A hardened 2 m6 pin carries two gears in a plastic servo case, and each of its ends needs a seat that holds. Gear forces at stall press the worse end sideways with about 200 N. Datum: the floor of the moulded socket, heights towards the gears. The socket is 3.56 mm across in glass-filled nylon, with a lead-in at its mouth, and its boss ends 1.25 up. The nearest gear's end face, which turns at up to 5,000 rpm in grease, stands at 1.5 and may rub on this piece but not on the nylon. The pin must stay tight. Two per servo, so 100,000 a year, all alike.

Set straight into nylon 1.25 mm deep, the pin would press with 200 / (2 × 1.25) = 80 MPa, and knocks would soon make the hole oval. A sleeve 3.6 mm across brings that down to 44 MPa.

Brass is the natural choice: it turns from bar in seconds, takes a knurl, and a greased gear can rub on it. The outside is 3.6 mm over the knurl's crests, 0.04 more than the socket, so it grips the nylon. The bore is reamed to 2 mm M7, which is 1.988 to 1.998 mm, and drawn at the middle, 1.993 mm. H7, the usual seat for an m6 dowel, is a transition fit: most pins would be tight or nearly so, but the loosest pair would have 0.008 mm of play. In M7, pins of 2.002 to 2.008 mm are always tight, by 0.004 to 0.020 mm. At the tightest, 1% of the bore, the brass yields a little and still grips.

The length is 1.45 mm. That stands 0.2 mm proud of the boss, so the gear touches brass and never the case, and leaves 0.05 mm of end play. The inner end has a small bevel to enter the socket, and the outer one a wider countersink for the pin. One shape serves both ends of the pin.

CAD program (FreeCAD, mm):

```python
"""Bush."""

import FreeCAD as App
import Part
from FreeCAD import Vector

LEAD_IN = 0.2
EDGE = 0.1
PIN_D = 2
BORE_D = 1.993  # reamed to 2 M7, 1.988 to 1.998, which grips every m6 pin
BUSH_D = 3.6
BUSH_L = 1.45

# Its outside is knurled, and drawn plain at the crests
bush = Part.makeCylinder(BUSH_D / 2, BUSH_L)
# Its lower end leads into the case, and the pin enters at the upper one
bush = bush.makeChamfer(EDGE, [e for e in bush.Edges if isinstance(e.Curve, Part.Circle)])
bush = bush.cut(Part.makeCylinder(BORE_D / 2, BUSH_L))
sink_r = PIN_D / 2 + LEAD_IN
bush = bush.cut(Part.makeCone(0, sink_r, sink_r, Vector(0, 0, BUSH_L - sink_r)))

result = bush
Part.show(result)
```
